Floor of a spraying hexacopter's hub, this part carries arms, legs and electronics above a battery and keeps out pesticide mist; 300 a year. From its centre (x along an arm, y rearward, mm), M3 screws hold: arm saddles at radius 115 and 180 every 60°, 19 either side, with a 3 mm pin between; posts at radius 100 on 30, 150, 210, 270 and 330°, and at (±18, 100); a board at radius 58 on 30, 150, 210 and 330°; legs at (±114.65, ±80) on 14 × 26 patterns, each under a 36 mm tube to be centred; a 29 × 14 plug at (0, 135), screws ±20; and the cover at (±163, ±53.7). Full thrust pushes 534 N down at inner saddles and 612 N up at outer ones, landings put 2.5 kN in-plane at a leg, and the cover leaves 177 to its flats, 208 along the arms.

The largest force lies in the plate's own plane, where thin sheet is strong, so I use 2 mm 7075-T6. At 300 a year a laser cuts the outline and all the holes without a tool, and black anodising protects the plate from spray.

The outline is a six-lobed star. It reaches 204 mm along the arms and 174 mm between them, so it stays inside the cover. There are no lightening holes, because each would let mist up to the electronics. The only large opening is the plug's window, 30 × 15 mm, which leaves 0.5 mm all round.

M3 holes are 3.6 mm, so that more than fifty screws find their threads. The saddles' pins get closer holes of 3.2 mm, because they set each arm's direction. Four round recesses, 36.4 mm wide and 0.5 mm deep, centre the tubes above the legs and leave 1.5 mm of plate underneath. They are routed after the laser has cut the blank.

The model, in FreeCAD:

```python
"""Lower plate."""

import FreeCAD as App
import Part
from FreeCAD import Vector
from math import cos, radians, sin, tan

ARMS = 6
ARM_PITCH = 360 / ARMS
ARM_Z = 450
M3_LOOSE = 3.6
HUB_GAP, PLATE_T = 40, 2
DECK_Z = ARM_Z - HUB_GAP / 2  # top of the lower plate
BELLY_Z = DECK_Z - PLATE_T
CLAMP_R = (115, 180)
CLAMP_BOLT_Y = 19
POST_R = 100
GUIDE_SCREWS = 36
LOWER_LOBE = ((204, 19), (184, 30))  # corners of one lobe: radius, half width
PLATE_CORNER = 4
BOARD_HOLE_R = 58
INLET_Y = 135
INLET_BODY = (29, 14)
INLET_SCREWS = 40
CANOPY_Z = 425
CANOPY_DRAFT = 3
SKIRT_WALL = 0.75
CANOPY_LOBE = ((209, 22), (186, 34))
CANOPY_FLAT = CANOPY_LOBE[1][0] * cos(radians(30)) + CANOPY_LOBE[1][1] * sin(radians(30))
FOOT_SCREW = 9
FOOT_SHIFT = 35
FOOT_R = CANOPY_FLAT - (DECK_Z - CANOPY_Z) * tan(radians(CANOPY_DRAFT)) - SKIRT_WALL
SKID_X = 240
FOAM_D = 36
SKID_Z = FOAM_D / 2
LEG_Y = 80
LEG_SPLAY = 17
LEG_SPAN = (BELLY_Z - SKID_Z) / cos(radians(LEG_SPLAY))  # from the skid's axis to the lower plate
LEG_TOP_X = SKID_X - LEG_SPAN * sin(radians(LEG_SPLAY))
PIN_HOLE = 3.2
SOCKET_SCREWS = (14, 26)
LEG_SPACER_D = 36
LEG_RECESS_D, LEG_RECESS = LEG_SPACER_D + 0.4, 0.5  # sets the spacer on the lower plate


def polar(r, angle):
    return (r * cos(radians(angle)), r * sin(radians(angle)))


def turned(x, y, angle):
    return (x * cos(radians(angle)) - y * sin(radians(angle)), x * sin(radians(angle)) + y * cos(radians(angle)))


def corners(width, length):
    return [(sx * width / 2, sy * length / 2) for sx in (1, -1) for sy in (1, -1)]


def star(lobe):
    """The outline of six equal lobes."""
    one = [(r, -w) for r, w in lobe[::-1]] + list(lobe)
    return [turned(x, y, k * ARM_PITCH) for k in range(ARMS) for x, y in one]


def round_upright_edges(shape, radius):
    return shape.makeFillet(radius, [e for e in shape.Edges if e.BoundBox.ZLength > PLATE_T / 2])


CLAMP_BOLTS = [turned(r, side * CLAMP_BOLT_Y, k * ARM_PITCH) for k in range(ARMS) for r in CLAMP_R for side in (1, -1)]
ROOT_PINS = [polar(r, k * ARM_PITCH) for k in range(ARMS) for r in CLAMP_R]
POSTS = [polar(POST_R, 90 + k * ARM_PITCH) for k in range(1, ARMS)]
POST_HOLES = POSTS + [(side * GUIDE_SCREWS / 2, POST_R) for side in (1, -1)]
BOARD_HOLES = [polar(BOARD_HOLE_R, angle) for angle in (30, 150, 210, 330)]
LEG_TOPS = corners(2 * LEG_TOP_X, 2 * LEG_Y)
SOCKET_HOLES = [(x + dx, y + dy) for x, y in LEG_TOPS for dx, dy in corners(*SOCKET_SCREWS)]
INLET_HOLES = [(side * INLET_SCREWS / 2, INLET_Y) for side in (1, -1)]
FOOT_HOLES = [turned(FOOT_R - FOOT_SCREW, side * FOOT_SHIFT, angle) for angle, side in ((30, -1), (150, 1), (210, -1), (330, 1))]

outline = [Vector(x, y, 0) for x, y in star(LOWER_LOBE)]
plate = Part.Face(Part.makePolygon(outline + outline[:1])).extrude(Vector(0, 0, PLATE_T))
plate = round_upright_edges(plate, PLATE_CORNER)

cuts = [
    Part.makeCylinder(M3_LOOSE / 2, PLATE_T, Vector(x, y, 0))
    for x, y in CLAMP_BOLTS + POST_HOLES + BOARD_HOLES + SOCKET_HOLES + INLET_HOLES + FOOT_HOLES
]
cuts += [Part.makeCylinder(PIN_HOLE / 2, PLATE_T, Vector(x, y, 0)) for x, y in ROOT_PINS]

inlet_w, inlet_l = INLET_BODY[0] + 1, INLET_BODY[1] + 1
inlet = Part.makeBox(inlet_w, inlet_l, PLATE_T, Vector(-inlet_w / 2, INLET_Y - inlet_l / 2, 0))
cuts.append(round_upright_edges(inlet, 2))
plate = plate.cut(cuts)

recesses = [Part.makeCylinder(LEG_RECESS_D / 2, LEG_RECESS, Vector(x, y, PLATE_T - LEG_RECESS)) for x, y in LEG_TOPS]
result = plate.cut(recesses)
Part.show(result)
```
